- Closes the belt opening in the underside of a dolly's deck, and comes off to inspect the lift's belt.
- Datum: lift screw axis, on the deck's underside; y points forward.
- The opening is 60 mm wide and runs back to a round end at y −192.5. Round the datum it widens to a hole 124 mm across.
- A round bearing housing, 84 mm across, hangs down at the datum and stays in place. Its flange, 120 mm across, fills the round hole from 11 mm above the deck's underside.
- M5 threads in the deck: (±42, −100) and (0, −206).
- Two M10 screw heads, 16 mm across, stand under the deck at (±43, −162.5).
- The lift's bellows breathes through this opening: about 11 litres a second at full speed, which must not load the lift noticeably.
- It carries only its own weight. Indoors, some dust.
- Made 4 times a year.

This is a cover that must also let air through, so a flat plate full of holes does both jobs. I laser-cut it from 2 mm 5052 sheet; it needs no bend.

Twenty-eight holes of 10 mm give 28 × 78.5 = 2,200 mm². At 11 litres a second the air passes at 5 m/s, a pressure of some tens of pascals. The holes stand 14 mm apart, so 4 mm of metal stays between them.

The plate is 66 mm wide and laps the 60 mm opening by 3 mm a side, which leaves 2 mm to the M10 heads. Its first 10 mm lie under the wider round hole, where the housing's flange is the cover; the 11 mm gap below the flange stays open, and lets some more air through. Two ears reach out to the front screws, which lie beyond the opening; the third screw holds the tail. The front edge stops at y −44, 2 mm short of the housing, so the hatch drops free once three screws are out.

CAD program (OpenSCAD, mm):

```openscad
// Belt hatch. Under the deck; it comes off to see and feel the lift's belt. z = 0 is its lower face, 2 below the datum on the deck's underside.

$fn = 96;
eps = 0.01;

CLEAR_M5 = 5.5;
// the lift's belt is reached through the deck
BELT_SLOT = 60;
HATCH_T = 2;
HATCH_SCREWS = [[-42, -100], [42, -100], [0, -206]];
// the bellows breathes through column, belt pocket and hatch
VENT_D = 10;
VENTS = [for (x = [-21, -7, 7, 21], k = [0:6]) [x, -76 - 14 * k]];
HOUSING_D = 84;

half = BELT_SLOT / 2 + 3;
ear_x = HATCH_SCREWS[1][0];
ear_y = HATCH_SCREWS[1][1];
tail = HATCH_SCREWS[2][1] - 8;
front = -HOUSING_D / 2 - 2;

tail_r = 10;
front_r = 3;
ear_r = 4;
inner_r = 3;

module panel() {
    hull()
        for (s = [-1, 1]) {
            translate([s * (half - tail_r), tail + tail_r]) circle(tail_r);
            translate([s * (half - front_r), front - front_r]) circle(front_r);
        }
}

module ears() {
    hull()
        for (x = [-1, 1], y = [-1, 1])
            translate([x * (ear_x + 8 - ear_r), ear_y + y * (8 - ear_r)])
                circle(ear_r);
}

module outline() {
    // rounds the inner corners between panel and ears
    offset(r = -inner_r) offset(delta = inner_r) {
        panel();
        ears();
    }
}

module holes(places, d) {
    for (p = places)
        translate([p[0], p[1], -eps])
            cylinder(d = d, h = HATCH_T + 2 * eps);
}

difference() {
    linear_extrude(HATCH_T) outline();
    holes(VENTS, VENT_D);
    holes(HATCH_SCREWS, CLEAR_M5);
}
```
